- Carries torque from a gearmotor at one side of a wide carriage to the other side, so that both sides move together. One shaft serves the wheels, another the cutter lift.
- Each end takes a steel journal: a plug 28.9 mm in diameter and 60 mm long, below a 35 mm collar. The collars' inner faces are 3,250 mm apart.
- A 6 mm cross hole runs through each plug, 20 mm from the collar.
- The journals run in self-aligning bearings, 3,400 mm apart.
- Worst torque: 120 N·m, if one side's wheels lose their grip. Normal peak: 60 N·m.
- Top speed 158 rpm.
- The shaft passes through 42 mm openings in fixed guards.
- Needed: 80 a year.

Over this length, twist and sag matter more than strength. A 35 × 3 mm precision steel tube fits the guards with 3.5 mm to spare all round. Its nominal 29 mm bore leaves 0.1 mm for adhesive on the plugs, but such tube varies by about 0.15 mm either way: at 28.85 mm it would not take a 28.9 mm plug.

At 60 N·m it twists 1.8° from end to end. At the worst 120 N·m the shear stress between the pin holes is 27 MPa. Under its own weight it sags about 5 mm, which the self-aligning bearings accept. Its first whirling speed is near 480 rpm, about three times the running speed.

The tube is sawn to 3,250 mm and drilled across at 20 mm from each end, so a pin backs up the bond. Bonding needs no heat; welding could pull the journals out of line, and a 3.25 m shaft is awkward to turn true afterwards. Each end is reamed to 29 mm, 65 mm deep, before bonding, so that every tube takes its plugs. A bore at the upper limit, 29.15 mm, leaves 0.25 mm on the diameter, so the adhesive must be a retaining compound that fills such a gap. Beyond this and the two cross holes there is no machining.

The part in build123d (millimetres):

```python
"""Cross shaft."""

from build123d import *

NEAR, FAR = -1, 1
SIDES = (NEAR, FAR)
DOWN = (0, 0, -1)
FARWARD = (0, 1, 0)
STANDING = (Align.CENTER, Align.CENTER, Align.MIN)
SHAFT_TUBE_D = 35
SHAFT_TUBE_WALL = 3
SHOULDER_Y = 1630
COLLAR_L = 5
CROSS_PIN_D = 6
CROSS_PIN_AT = 20


def holes(places, d, depth, way=DOWN):
    with Locations(*[Plane(p, z_dir=way) for p in places]):
        Cylinder(d / 2, depth, align=STANDING, mode=Mode.SUBTRACT)


def round_tube(d, wall, length, centred=False):
    with BuildPart() as tube:
        with BuildSketch():
            Circle(d / 2)
            Circle(d / 2 - wall, mode=Mode.SUBTRACT)
        extrude(amount=length / 2 if centred else length, both=centred)
    return tube.part


d = SHAFT_TUBE_D
wall = SHAFT_TUBE_WALL
half = SHOULDER_Y - COLLAR_L

with BuildPart() as tube:
    add(round_tube(d, wall, 2 * half, True))
    holes([(0, -d / 2, end * (half - CROSS_PIN_AT)) for end in SIDES], CROSS_PIN_D, d, FARWARD)

result = tube.part
```
